A servo's output disc drives a robot's leg link, and the servo's own shaft must not carry the leg. Design the journal that goes round the disc and takes the load instead.

Measure from the servo's front face. The disc is 28 mm in diameter and its rim runs from 0.5 to 6 mm. The link is bolted to the disc's face at 6 mm. Round the disc sits a fixed polymer bush, bore 30 mm, whose flange ends at 4.04 mm; the journal must also keep the link from drifting toward it. A second link folds past: its rail comes within 15 mm of the axis, with its inner face at 5.8 mm, and it must rest on the first link, not on your part.

Load: 1.1 kN radial in a kick, swinging through 85°, dry, no grease. Sixteen a year.

Between a 28 mm disc and a 30 mm bore there is 1 mm of wall, so I turn the ring from stainless 303: it gives the polymer a smooth, hard journal that needs no coating.

The journal is 29.97 mm and the bore 28.03 mm. The 0.03 mm over the disc is room for retaining compound, as there is no space for a screw. Both diameters are cut in one chucking, so that they run true to each other.

The ring is 5.5 mm long, the whole rim. A 31.5 mm flange starts 0.1 mm beyond the bush's flange and stops the link's drift. That flange would foul the second link, which comes within 15 mm of the axis. So the last 0.7 mm is stepped down to 29.7 mm, just inside that radius, and the full flange ends 0.5 mm short of the passing rail. The end toward the servo has 0.3 mm chamfers, inside and outside, for assembly.

CAD program (CadQuery, mm):

```python
"""Horn collar. The journal of a driven rail. z = 0 is the servo end of the horn's rim, 0.5 mm in front of the servo's front face, and the rail lies toward +z.
It is set on the horn's rim with retaining compound and runs in the fixed bush; its flange lies between bush and rail.
A limp leg folds until the front rails rest on the rear rails' round ends, at 69 degrees; the step keeps the flange out of that stop."""

import cadquery as cq

PLATE_3 = 3.04
PLATE_5 = 4.76

HORN_H, HORN_D = 6, 28
BUSH_FLANGE = 1
BOSS_GAP = 0.5
END_PLAY = 0.1
LADDER_W = 101.6
RAIL_T = PLATE_5
RAIL_IN = LADDER_W / 2 - RAIL_T
HORN_SEAT = 0.2
HORN_FACE = RAIL_IN + HORN_SEAT
RAIL_FRONT = 15
KNEE_IN = HORN_FACE - HORN_H
KNEE_OUT = KNEE_IN + PLATE_3
HORN_BUSH_BORE = 30
COLLAR_D, COLLAR_BORE, COLLAR_FLANGE_D, COLLAR_L = HORN_BUSH_BORE - 0.03, HORN_D + 0.03, 31.5, HORN_H - 0.5
COLLAR_FLANGE = HORN_FACE - KNEE_OUT - BUSH_FLANGE - END_PLAY
COLLAR_NECK_D, COLLAR_NECK = 2 * RAIL_FRONT - 0.3, HORN_SEAT + BOSS_GAP  # inside the round end of its rail


def turned(*points):
    """Revolves a half section, given as (diameter, z), about z."""
    return (
        cq.Workplane("XZ")
        .polyline([(d / 2, z) for d, z in points])
        .close()
        .revolve(360, (0, 0, 0), (0, 1, 0))
    )


COLLAR_EDGE = 0.3
COLLAR_OUTSIDE = [(COLLAR_D - 2 * COLLAR_EDGE, 0), (COLLAR_D, COLLAR_EDGE), (COLLAR_D, COLLAR_L - COLLAR_FLANGE), (COLLAR_FLANGE_D, COLLAR_L - COLLAR_FLANGE)]
COLLAR_STEP = [(COLLAR_FLANGE_D, COLLAR_L - COLLAR_NECK), (COLLAR_NECK_D, COLLAR_L - COLLAR_NECK), (COLLAR_NECK_D, COLLAR_L)]
COLLAR_INSIDE = [(COLLAR_BORE + 2 * COLLAR_EDGE, 0), (COLLAR_BORE, COLLAR_EDGE), (COLLAR_BORE, COLLAR_L)]

result = turned(*COLLAR_OUTSIDE, *COLLAR_STEP, *reversed(COLLAR_INSIDE))
```
